A crossed roller bearing in a robot joint needs its 130 mm outer ring held against up to 500 N m of tilt, and the same part must hold a 102 x 120 x 6 mm lip seal ahead of it. From the ring's front face as zero, the gear case's face lies 2.05 mm behind, 154.5 mm across, with twelve clearance holes for M4 screws into the housing on a 146 mm circle from 15°, and three M4 threads on the same circle at 0°, 120° and 240°. The turning output passes 10.5 mm ahead, the housing's recess is 155 mm across, and the bearing may be 0.12 mm narrow yet must always be clamped; 600 a year.

Bearing and seal must share one axis, so one turned ring does both jobs. Its rear recess, 130.04 mm across, centres on the part of the bearing that stands out of the gear case. Its front bore of 120 mm takes the seal.

The bearing's width varies more than the nip I want. The recess is therefore 2.3 mm deep and leaves 0.3 mm for a shim that is picked after measuring. With it, the ring clamps the bearing 0.05 mm before it would touch the case.

Tilt loads the worst of the twelve screws with about 2 x 500 / (12 x 0.073) = 1140 N, which M4 carries. Their heads sit on a 5.5 mm flange, behind the 138 mm collar round the seal, so they clear the turning output. The three extra holes hold the bearing together on the bench before the drive goes into its housing. 7075-T6 resists the heads' pressure.

The model, in CadQuery:

```python
"""Large clamp ring."""

import cadquery as cq

SLIP = 0.02
LEAD_IN = 0.4
SHIM = 0.3
CLEAR = {4: 4.5}
HEAD = {4: 7}

flange, heads_z = 154.5, 6.5
roller_bore, roller_outer, roller_z = 90, 130, 10
seal_bore, seal_outer, seal_width = 102, 120, 6
screw, screw_r = 4, 73
mount_count, mount_start = 12, 15
keep_count, keep_start = 3, 0

outer_shoulder = (roller_outer + roller_bore - seal_bore) / 2
rim_z = roller_z + 2


def make_clamp_ring():
    """Centres on the crossed roller bearing's outer ring and holds the output seal; three screws of its own keep it on the gear case.
    z runs rearward, and the bearing's front face lies at roller_z, here 10, not at zero."""
    collar, seat, seal_end = screw_r - HEAD[screw] / 2 - 0.5, roller_outer / 2 + SLIP, 0.5 + seal_width
    section = [
        (seal_outer / 2, 0.5),
        (collar, 0.5),
        (collar, heads_z),
        (flange / 2, heads_z),
        (flange / 2, rim_z),
        (seat, rim_z),
        (seat, roller_z - SHIM),
        (outer_shoulder, roller_z - SHIM),
        (outer_shoulder, seal_end),
        (seal_outer / 2, seal_end),
    ]
    # both end faces' edges and both edges of the flange
    lead_ins = cq.selectors.StringSyntaxSelector("<Z or >Z") + cq.selectors.RadiusNthSelector(-1)
    return (
        cq.Workplane("XZ")
        .polyline(section)
        .close()
        .revolve(360, (0, 0, 0), (0, 1, 0))
        .edges(lead_ins)
        .chamfer(LEAD_IN)
        .copyWorkplane(cq.Workplane("XY", origin=(0, 0, rim_z)))
        .polarArray(screw_r, mount_start, 360, mount_count)
        .hole(CLEAR[screw], rim_z - heads_z)
        .polarArray(screw_r, keep_start, 360, keep_count)
        .hole(CLEAR[screw], rim_z - heads_z)
    )


result = make_clamp_ring()
```
